In a stator winding machine a steel needle hangs in front of a moving bar and lays wire through the stator's slots. Design the arm between bar and needle.

Datum is the bar's front face at its lower edge, in the middle of an upright groove. The groove is 12 mm wide and 3 mm deep and sets the arm sideways. M5 threads lie 16 mm to either side of it, at heights of 17 and 57 mm; the bar is 74 mm high.

The needle is an upright rod of 11.98 mm diameter, its axis 104 mm forward and 25 mm to the left. Its top is at 58 mm, and it has a flat in front from 44 to 56 mm. A wire guide lies at 58 mm, with M3 screws 14 and 26 mm to the right of the needle.

Over the stator, stay above 32 mm. The wire pulls forward with up to 55 N at 62 mm below the datum. The nozzle has 0.6 mm a side in the slot. Needles get exchanged. 120 a year.

The needle's sideways place must not depend on screw clearance. The foot therefore has a tongue 11.94 mm wide, with 0.03 mm a side in the groove, and both its flanks are milled from one zero. It stands 2.5 mm proud, so the foot and not the tongue bears on the bar.

The arm is milled from 6061-T6 bar in four set-ups, from above, below, behind and in front, and is light because it moves with the head. The foot is 46 x 58 x 8 mm. From it a beam 16 mm high runs forward at heights of 42 to 58 mm, well above the stator. It is 14 mm wide at the foot and widens to 43 mm at its end, to take in the needle's bore and the wire guide's M3 threads.

The wire pulls 112 mm below the beam's middle and 25 mm beside it: 55 x 112 / (14 x 16² / 6) + 55 x 25 / (16 x 14² / 6) = 13 MPa.

The needle sits in a 12 mm bore. An M5 set screw from the front presses on its flat, which fixes its direction and lets it be exchanged without removing the arm.

The model, in OpenSCAD:

```openscad
// Needle arm.

$fn = 96;
eps = 0.01;

PITCH = 0.5;        // M3
CORE = 2.5;         // M3
CLEARANCE = 5.5;    // M5
DRILL_POINT = 140;
STATION_Y = 185;
BLOCK_H = 30;
HEAD_X = 80;
PARK_X = 55;
PARK_Y = 45;
COLUMN_Y = 395;
BAR_H = 74;
BAR_T = 16;
HEAD_T = 15;
HEAD_Y = COLUMN_Y - BLOCK_H - HEAD_T;
BAR_Y = HEAD_Y - BAR_T;
BAR_SCREW_ZS = [17, 57];
ARM_SCREW_XS = [-16, 16];
ARM_FOOT_T = 8;
ARM_ZS = [42, 58];
ARM_TONGUE = [12, 2.5];
TONGUE_PLAY = 0.06;
ARM_SKEW = HEAD_X - PARK_X;
ARM_REACH = BAR_Y - STATION_Y - PARK_Y;
NEEDLE_D = 12;
WIRE_GUIDE_SCREWS = [14, 26];

x = -ARM_SKEW;
y = -ARM_REACH;
middle = (ARM_ZS[0] + ARM_ZS[1]) / 2;

function unit(v) = v / norm(v);

// The points of an arc of radius r that rounds corner c between its neighbours p and n.
function corner_arc(p, c, n, r, steps = 24) =
    let (
        a = unit(p - c),
        b = unit(n - c),
        half = acos(a * b) / 2,
        centre = c + unit(a + b) * r / sin(half),
        start = c + a * r / tan(half) - centre,
        from = atan2(start[1], start[0]),
        sweep = -sign(cross(a, b)) * (180 - 2 * half)
    )
    [for (i = [0 : steps]) centre + r * [cos(from + sweep * i / steps), sin(from + sweep * i / steps)]];

// An outline through corners [u, v, radius]; radius 0 keeps the corner sharp.
module outline(corners) {
    count = len(corners);
    function spot(i) = let (c = corners[(i + count) % count]) [c[0], c[1]];
    polygon([
        for (i = [0 : count - 1])
            each corners[i][2] > 0
                ? corner_arc(spot(i - 1), spot(i), spot(i + 1), corners[i][2])
                : [spot(i)]
    ]);
}

// A blind tapped M3 hole down from the origin, drilled three pitches deeper.
module tap_m3(depth) {
    drilled = depth + 3 * PITCH;
    point = CORE / 2 / tan(DRILL_POINT / 2);
    rotate_extrude()
        polygon([
            [0, eps],
            [0, -drilled - point],
            [CORE / 2, -drilled],
            [CORE / 2, -depth],
            [3 / 2, -depth],
            [3 / 2, eps]
        ]);
}

module foot() {
    translate([-23, -ARM_FOOT_T, 8])
        cube([46, ARM_FOOT_T, BAR_H - 16]);

    // tongue
    width = ARM_TONGUE[0] - TONGUE_PLAY;
    translate([-width / 2, -1, 8])
        cube([width, ARM_TONGUE[1] + 1, BAR_H - 16]);
}

module arm() {
    translate([0, 0, ARM_ZS[0]])
        linear_extrude(ARM_ZS[1] - ARM_ZS[0])
            outline([
                [7, -ARM_FOOT_T, 4.5],
                [23, -ARM_FOOT_T, 0],
                [23, 0, 0],
                [-23, 0, 0],
                [-23, -ARM_FOOT_T, 0],
                [-7, -ARM_FOOT_T, 4.5],
                [-7, -45, 20],
                [x - 11, y + 10, 8],
                [x - 11, y - 13, 5],
                [7, y - 13, 5]
            ]);
}

difference() {
    union() {
        foot();
        arm();
    }

    // bar screws
    for (sx = ARM_SCREW_XS, sz = BAR_SCREW_ZS)
        translate([sx, eps, sz])
            rotate([90, 0, 0])
                cylinder(d = CLEARANCE, h = ARM_FOOT_T + 2 * eps);

    // needle
    translate([x, y, ARM_ZS[0] - eps])
        cylinder(d = NEEDLE_D, h = ARM_ZS[1] - ARM_ZS[0] + 2 * eps);

    // needle's clamping screw, M5
    translate([x, y, middle])
        rotate([90, 0, 0])
            cylinder(d = 5, h = 13 + eps);

    // wire guide screws
    for (sx = WIRE_GUIDE_SCREWS)
        translate([x + sx, y, ARM_ZS[1]])
            tap_m3(8);
}
```
